- Leads a 10 mm air and signal line along the last axis of a robot, through turning parts, and keeps a rotary union's stem from turning.
- Datum: floor of a recess in the wrist's back, 34.5 mm across and 8 mm deep.
- From there: a reamed 15 mm hole through the wall, about 16 mm long, with two M3 threads on a 25 mm circle, one on each side along the axis on which the wrist bends.
- Farther in, parts with bores of 15.8, 15.2 and 16 mm turn round it, the first at up to 5,900 rpm.
- The union's stem has a shoulder at 121.5 mm. Two dogs, 3.96 mm wide and in line with the M3 threads, reach back from it to 117.5 mm.
- Behind the wrist the line bends up to 135° either way.
- 400 a year. Oil mist.

The line rubs on this tube each time the wrist bends, and steel turns close round it. Acetal suits both: it is slippery, doesn't mind oil, and won't score a shaft if it touches.

In the reamed hole the tube is 15.08 mm outside, which is a press fit. In the 15.2 mm bore, about 100 mm from the recess's floor, that size leaves only 0.06 mm a side, and a hole 0.01 mm out of line over its 16 mm uses it up. So the tube is turned down to 14.8 mm from 16 mm beyond the flange to its far end, which gives 0.2 mm a side and lets the hole be 0.03 mm out of line. A cone 0.5 mm long between the two sizes leads the press fit into the hole. A 12 mm bore leaves a 1.5 mm wall, or 1.4 mm where the tube is turned down, and lets the 10 mm line move. At the back the bore opens in steps of slope to 22 mm, so the line bends over a flare and not an edge. The seats of the screw heads cut 1.75 mm into the flare's rim, but at its sides, where the line doesn't bend; their edges there are broken by hand, to about 0.3 mm.

The union drags on the sleeve with every turn of the hand, and a press fit in plastic may creep. So a 34 mm flange fills the recess, and two M3 screws hold it, their heads sunk 5 mm.

The far end lies at 121 mm, 0.5 mm short of the stem's shoulder. A slot 4 mm wide and 4 mm deep takes the dogs. It is turned, then milled and drilled.

The model, in OpenSCAD, shows the edges of the screw heads' seats sharp, as they are before they are broken by hand.

```openscad
// Wrist cable sleeve. z = 0 is the flange's back face and z points to the union; the brief's datum, the recess's floor, is at z = 8.

$fn = 96;

PRESS = 0.02;
LEAD = 0.5;
CLEAR_3 = 3.4;
SINK_3 = 6.5;
SLEEVE_6 = [12, 15, 34, 8, 129];  // bore, outside, flange, flange length, length
SLEEVE_6_MOUTH = 22;
SLEEVE_6_PCD = 25;
SLEEVE_6_GRIP = 3;  // two screws in the flange hold the sleeve against the drag of the rotary union
SLEEVE_6_FREE = [14.8, 16];  // outside where parts turn round the sleeve, and how far beyond the flange that begins
UNION_DOG = 4;
eps = 1;

SLEEVE_6_SEATS = SLEEVE_6[3] - SLEEVE_6_GRIP;

WRIST_SLEEVE_SECTION = [
    [SLEEVE_6_MOUTH / 2, 0],
    [SLEEVE_6[2] / 2 - LEAD, 0],
    [SLEEVE_6[2] / 2, LEAD],
    [SLEEVE_6[2] / 2, SLEEVE_6[3]],
    [SLEEVE_6[1] / 2 + 2 * PRESS, SLEEVE_6[3]],
    [SLEEVE_6[1] / 2 + 2 * PRESS, SLEEVE_6[3] + SLEEVE_6_FREE[1] - LEAD],
    [SLEEVE_6_FREE[0] / 2, SLEEVE_6[3] + SLEEVE_6_FREE[1]],
    [SLEEVE_6_FREE[0] / 2, SLEEVE_6[4] - LEAD],
    [SLEEVE_6_FREE[0] / 2 - LEAD, SLEEVE_6[4]],
    [SLEEVE_6[0] / 2, SLEEVE_6[4]],
    [SLEEVE_6[0] / 2, SLEEVE_6[3]],
    [SLEEVE_6[0] / 2 + 1, 4],
    [SLEEVE_6[0] / 2 + 2.5, 1.5]
];

module rod(d, z0, z1) {
    translate([0, 0, z0])
        cylinder(d = d, h = z1 - z0);
}

module wrist_cable_sleeve() {
    difference() {
        rotate_extrude()
            polygon(WRIST_SLEEVE_SECTION);

        // slot for the union's dogs
        translate([-12, -UNION_DOG / 2, SLEEVE_6[4] - UNION_DOG])
            cube([24, UNION_DOG, UNION_DOG + eps]);

        for (angle = [0, 180])
            rotate([0, 0, angle])
                translate([SLEEVE_6_PCD / 2, 0, 0]) {
                    rod(SINK_3, -eps, SLEEVE_6_SEATS);  // their edges in the flare are broken by hand
                    rod(CLEAR_3, SLEEVE_6_SEATS - eps, SLEEVE_6[3] + eps);
                }
    }
}

wrist_cable_sleeve();
```
